- Carries a steered wheel from one side, hanging under its kingpin.
- Datum: kingpin axis, heights from the floor; x points through the wheel, away from the leg's upright side.
- Kingpin flange: 48 mm across, face at 214; six M5 threads and a 4 mm dowel on radius 19.
- Axle: 20 mm, along x at height 100. A cap presses it up from below with four M6, 13 × 32 mm apart, centred at x = −55.
- Tyre: up to height 200, x from −25.5 to 37.5. Its hub reaches x = −40.
- Bolt heads pass overhead at 218.
- An 8 mm steering stop pin stands up at x = −37.
- A cable clip (M4) at height 164 and a cover (M4, both sides, heights 112 and 211) go on the far side.
- Load: 1.29 kN up at x = 6, or 1.5 kN fore or aft at the axle. Spray and stones.
- 480 a year.

The wheel leaves an L-shaped space, 2 mm beside the hub and 5 mm over the tyre, and the leg fills it. It is milled from a 6061-T6 block, 53 mm wide: a 12 mm arm over the tyre and a 20 mm upright behind the hub, joined by a 12 mm gusset.

The kingpin's flange sinks 3 mm into the arm and is centred there. That leaves 9 mm under it, the thinnest place. The bump bends it with 1,290 × 30 / (53 × 9² / 6), about 54 MPa. The fore-and-aft load twists it harder, with 1,500 × 109.5 / (0.298 × 53 × 9²), about 128 MPa. 6061-T6 yields in shear at about 160 MPa, so the arm holds with a margin of 1.2. The six screws are countersunk from below, because the tyre is close.

At its foot the upright thickens to 26 mm, so that the axle lies in a longer seat. The seat is a slot open at the bottom: the wheel is offered up complete, and the cap closes it. 

The stop pin's hole is blind, over the gusset, where there is depth for it.

The part in FreeCAD (millimetres):

```python
"""Leg."""

import math
import FreeCAD as App
import Part
from FreeCAD import Vector

STOP_D = 8
LIMIT_R = 37
KINGPIN_Z = 214
KINGPIN_FLANGE = 48
KINGPIN_SCREW_R = 19
DOWEL_D = 4
DOWEL_PLAY = 0.03
LEG_W, LEG_FACE, LEG_BACK, LEG_TOP, LEG_ARM_Z, LEG_GUSSET, LEG_FOOT = 53, -42, -62, 217, 205, 12, 92
LEG_HEEL = -68
HEEL_TOP = 124
CLIP_AT = 164
CLIP_REACH = 12
CLAMP_ROWS = 13
CLAMP_SCREW_Y = 16
CLAMP_RELIEF = 4
COVER_SCREW_X = -54
COVER_SCREW_Z = (112, 211)
AXLE_Z = 100
AXLE_D = 20
CLEAR = {3: 3.4, 4: 4.5, 5: 5.5, 6: 6.6}  # ISO 273 clearance holes
SUNK_HEAD = 11.2
DEEP = {"motor": 16, "housing": 15, "stop pin": 11, "limit pin": 11, "clamp": 18, "leg cover": 11, "clip": 11, "hub": 13}  # blind holes
LEAD = 0.5  # lead-in chamfer
PIN_TIGHT = 0.03
UP, DOWN = Vector(0, 0, 1), Vector(0, 0, -1)


def half_section(section):
    points = [Vector(x, 0, z) for x, z in section]
    return Part.Face(Part.makePolygon(points + points[:1]))


def near(edges, *points):
    return [e for e in edges if any(math.dist((e.CenterOfMass.x, e.CenterOfMass.z), p) < 0.01 for p in points)]


def ring(radius, count, start=0):
    return [(radius * math.cos(math.radians(start + k * 360 / count)), radius * math.sin(math.radians(start + k * 360 / count))) for k in range(count)]


def countersunk(radius, sink_radius, depth, at, direction):
    """A hole with a 90 degree countersink at its mouth."""
    hole = Part.makeCylinder(radius, depth, at, direction)
    return hole.fuse(Part.makeCone(sink_radius, radius, sink_radius - radius, at, direction))


KINGPIN_SCREWS, DOWEL_AT = ring(KINGPIN_SCREW_R, 6, 30), (KINGPIN_SCREW_R, 0)
CLAMP_X = (LEG_FACE + LEG_HEEL) / 2
CLAMP_SCREWS = [(CLAMP_X + e * CLAMP_ROWS / 2, y) for e in (-1, 1) for y in (-CLAMP_SCREW_Y, CLAMP_SCREW_Y)]


def leg_side():
    """The side profile as a slab, wider and longer than the leg's plan."""
    gusset = [(LEG_FACE, LEG_ARM_Z - LEG_GUSSET), (LEG_FACE + LEG_GUSSET, LEG_ARM_Z)]
    heel = [(LEG_BACK, HEEL_TOP + LEG_BACK - LEG_HEEL), (LEG_HEEL, HEEL_TOP), (LEG_HEEL, LEG_FOOT)]
    side = half_section([(LEG_FACE, LEG_FOOT), *gusset, (LEG_W, LEG_ARM_Z), (LEG_W, LEG_TOP), (LEG_BACK, LEG_TOP), *heel])
    side.translate(Vector(0, -LEG_W, 0))
    slab = side.extrude(Vector(0, 2 * LEG_W, 0))
    return slab.makeFillet(8.5, near(slab.Edges, *gusset, heel[0]))


half = LEG_W / 2
plan = Part.Wire([
    Part.makePolygon([Vector(0, half, 0), Vector(LEG_HEEL, half, 0), Vector(LEG_HEEL, -half, 0), Vector(0, -half, 0)]),
    Part.Arc(Vector(0, -half, 0), Vector(half, 0, 0), Vector(0, half, 0)).toShape(),
])
leg = leg_side().common(Part.Face(plan).extrude(Vector(0, 0, LEG_TOP)))

# the axle's seat
seat_r = (AXLE_D + 0.04) / 2
seat = Part.Wire([
    Part.makePolygon([
        Vector(LEG_HEEL, seat_r, AXLE_Z),
        Vector(LEG_HEEL, seat_r, AXLE_Z - AXLE_D),
        Vector(LEG_HEEL, -seat_r, AXLE_Z - AXLE_D),
        Vector(LEG_HEEL, -seat_r, AXLE_Z),
    ]),
    Part.Arc(Vector(LEG_HEEL, -seat_r, AXLE_Z), Vector(LEG_HEEL, 0, AXLE_Z + seat_r), Vector(LEG_HEEL, seat_r, AXLE_Z)).toShape(),
])
leg = leg.cut(Part.Face(seat).extrude(Vector(LEG_FACE - LEG_HEEL, 0, 0)))

flange = half_section([(0, KINGPIN_Z), (KINGPIN_FLANGE / 2, KINGPIN_Z), (KINGPIN_FLANGE / 2, LEG_TOP - LEAD), (KINGPIN_FLANGE / 2 + LEAD, LEG_TOP), (0, LEG_TOP)])
leg = leg.cut(flange.revolve(Vector(0, 0, 0), UP, 360))

leg = leg.cut(Part.makeCylinder((DOWEL_D + DOWEL_PLAY) / 2, LEG_TOP - LEG_ARM_Z, Vector(*DOWEL_AT, LEG_TOP), DOWN))
for x, y in KINGPIN_SCREWS:
    leg = leg.cut(countersunk(CLEAR[5] / 2, SUNK_HEAD / 2, LEG_TOP - LEG_ARM_Z, Vector(x, y, LEG_ARM_Z), UP))
for x, y in CLAMP_SCREWS:
    screw = Part.makeCylinder(6 / 2, DEEP["clamp"], Vector(x, y, LEG_FOOT))
    leg = leg.cut(screw.fuse(Part.makeCylinder(CLEAR[6] / 2, CLAMP_RELIEF, Vector(x, y, LEG_FOOT))))
leg = leg.cut(countersunk((STOP_D - PIN_TIGHT) / 2, STOP_D / 2 + LEAD, DEEP["limit pin"], Vector(-LIMIT_R, 0, LEG_TOP), DOWN))
leg = leg.cut(Part.makeCylinder(4 / 2, DEEP["clip"], Vector(LEG_BACK, CLIP_REACH, CLIP_AT), Vector(1, 0, 0)))
for s in (1, -1):
    for z in COVER_SCREW_Z:
        leg = leg.cut(Part.makeCylinder(4 / 2, DEEP["leg cover"], Vector(COVER_SCREW_X, s * LEG_W / 2, z), Vector(0, -s, 0)))

result = leg.removeSplitter()
Part.show(result)
```
